With the cabinet door open, people must not reach the wire terminals on the left of the breakers. Design the removable panel that covers them and the wiring space.

Datums are the left wall's inner face, the cabinet's mid-height, and the face of a support rail on that wall. The rail is 42 mm wide and has M6 threads 31.4 mm from the wall, at -691, 20 and 731 mm. Breaker fronts lie 119.3 mm behind the rail's face. The breakers end 163.5 mm from the wall, and their raised handle surrounds start at 202.5 mm, which must stay free. Above 628.6 mm a flat steel cover replaces the breakers, 47.1 mm behind the rail's face. From -400 down to -743 mm plastic blanks replace them. The blanks' fronts are level with the breakers', but end 191.5 mm from the wall, in an edge rounded to 3.75 mm.

Neighbouring trims begin at -799 mm and, lapping over this panel, at 788 mm. From 181.9 mm off the wall, the lower one folds inward and runs on up to -733 mm. The cabinet's front rim reaches 21.9 mm in from the wall, and the panel must come out past it. Gaps to the breakers and blanks must keep out a 12 mm finger. It comes off for service. One per cabinet, 2,000 a year.

The panel has to span from the rail to the breakers and then drop to their fronts. An L of 1.9 mm DC01 sheet does both with one fold. It is laser-cut and powder coated, and weighs about 6 kg, so one person can lift it off.

The front face runs from 23.9 to 180.9 mm from the wall. Its edge thus falls over the breakers' ends and stays about 22 mm clear of the handle surrounds. The folded leg is 115 mm deep and stops 6 mm above the breaker fronts, half a finger's width. Beside the blanks, though, a straight leg leaves a gap of about 13.7 mm, which lets a finger into the wiring space. So the leg's lower edge has a second fold from -402 to -730 mm: a lip that reaches 10 mm toward the blanks and narrows the gap to about 7 mm. It ends 3 mm short of the lower trim's fold, and a 2 mm slit at each end keeps the sheet from tearing as it bends.

From 626.6 mm upward the leg is cut back to 47 mm, which leaves 2 mm over the flat steel cover. The length is 1,596 mm, ending at ±798 mm, 1 mm short of the lower trim. Three 7 mm holes take the M6 screws with room for the rail's tolerance.

The model, in FreeCAD:

```python
"""Left trim.

x = 0 is the cabinet's middle, so the left wall's inner face is at x = -556.9; y = 0 is the cabinet's mid-height.
z = 0 is the panel's front, 1.9 in front of the rail's face. TRIM_Z and END_COVER_Z count from the cabinet's back.
"""

import math
import FreeCAD as App
import Part
from FreeCAD import Vector

SHEET = 1.9  # 14 gauge; an inner bend radius is one thickness, unless it is named
TRIM_Z = 259
TRIM_X = 533
TRIM_INNER_X = 376
TRIM_Y = 798
TRIM_SCREW_X, SIDE_SCREW_YS = 525.5, (-691, 20, 731)
LEFT_TRIM_DEPTH = 115
LIP_YS, LIP_REACH = (-730, -402), 10  # keeps fingers out beside the blanks; its reach is from the leg's face
RELIEF = 2  # the slit beside a fold
END_COVER_Z = 210
SPACE_END = 628.65
CLEAR = {2.9: 3.2, 3.5: 4, 4.2: 4.5, 5: 5.5, 6: 7, 8: 9, 12: 14}  # the hole for a screw that passes through folded sheet or a bar


def pocket(shape, xs, ys, zs):
    size = (xs[1] - xs[0], ys[1] - ys[0], zs[1] - zs[0])
    return shape.cut(Part.makeBox(*size, Vector(xs[0], ys[0], zs[0])))


def holes(shape, points, d, way, depth):
    return shape.cut([Part.makeCylinder(d / 2, depth, point, way) for point in points])


side = -1
depth = LEFT_TRIM_DEPTH

# Section of the folded sheet, drawn at the low y end
outer_x = side * TRIM_INNER_X
inner_x = outer_x + side * SHEET
inner_r, outer_r = SHEET, 2 * SHEET
bend_x, bend_z = outer_x + side * outer_r, -outer_r
diagonal = math.sqrt(0.5)


def at(x, z):
    return Vector(x, -TRIM_Y, z)


def on_bend(r):
    return at(bend_x - side * r * diagonal, bend_z + r * diagonal)


section = Part.Wire([
    Part.LineSegment(at(side * TRIM_X, 0), at(bend_x, 0)).toShape(),
    Part.Arc(at(bend_x, 0), on_bend(outer_r), at(outer_x, bend_z)).toShape(),
    Part.LineSegment(at(outer_x, bend_z), at(outer_x, -depth)).toShape(),
    Part.LineSegment(at(outer_x, -depth), at(inner_x, -depth)).toShape(),
    Part.LineSegment(at(inner_x, -depth), at(inner_x, bend_z)).toShape(),
    Part.Arc(at(inner_x, bend_z), on_bend(inner_r), at(bend_x, -SHEET)).toShape(),
    Part.LineSegment(at(bend_x, -SHEET), at(side * TRIM_X, -SHEET)).toShape(),
    Part.LineSegment(at(side * TRIM_X, -SHEET), at(side * TRIM_X, 0)).toShape(),
])
part = Part.Face(section).extrude(Vector(0, 2 * TRIM_Y, 0))

x = side * (TRIM_INNER_X + SHEET / 2)
part = pocket(part, (x - 2, x + 2), (SPACE_END - 2, TRIM_Y), (-depth, END_COVER_Z + 2 - TRIM_Z))

# The lip takes the place of the leg's edge beside the blanks, between two slits
lip_bend_x, lip_bend_z = outer_x - side * inner_r, outer_r - depth
lip_x, slit_z = outer_x - side * LIP_REACH, lip_bend_z + RELIEF / 2


def on_lip_bend(r):
    return at(lip_bend_x + side * r * diagonal, lip_bend_z - r * diagonal)


lip_section = Part.Wire([
    Part.LineSegment(at(inner_x, slit_z), at(inner_x, lip_bend_z)).toShape(),
    Part.Arc(at(inner_x, lip_bend_z), on_lip_bend(outer_r), at(lip_bend_x, -depth)).toShape(),
    Part.LineSegment(at(lip_bend_x, -depth), at(lip_x, -depth)).toShape(),
    Part.LineSegment(at(lip_x, -depth), at(lip_x, SHEET - depth)).toShape(),
    Part.LineSegment(at(lip_x, SHEET - depth), at(lip_bend_x, SHEET - depth)).toShape(),
    Part.Arc(at(lip_bend_x, SHEET - depth), on_lip_bend(inner_r), at(outer_x, lip_bend_z)).toShape(),
    Part.LineSegment(at(outer_x, lip_bend_z), at(outer_x, slit_z)).toShape(),
    Part.LineSegment(at(outer_x, slit_z), at(inner_x, slit_z)).toShape(),
])
lip = Part.Face(lip_section).extrude(Vector(0, LIP_YS[1] - LIP_YS[0], 0))
lip.translate(Vector(0, LIP_YS[0] + TRIM_Y, 0))
part = pocket(part, (x - 2, x + 2), (LIP_YS[0] - RELIEF, LIP_YS[1] + RELIEF), (-depth, slit_z))
part = part.fuse(lip)
part = holes(part, [Vector(side * TRIM_SCREW_X, y, 0) for y in SIDE_SCREW_YS], CLEAR[6], Vector(0, 0, -1), SHEET)

result = part.removeSplitter()
Part.show(result)
```
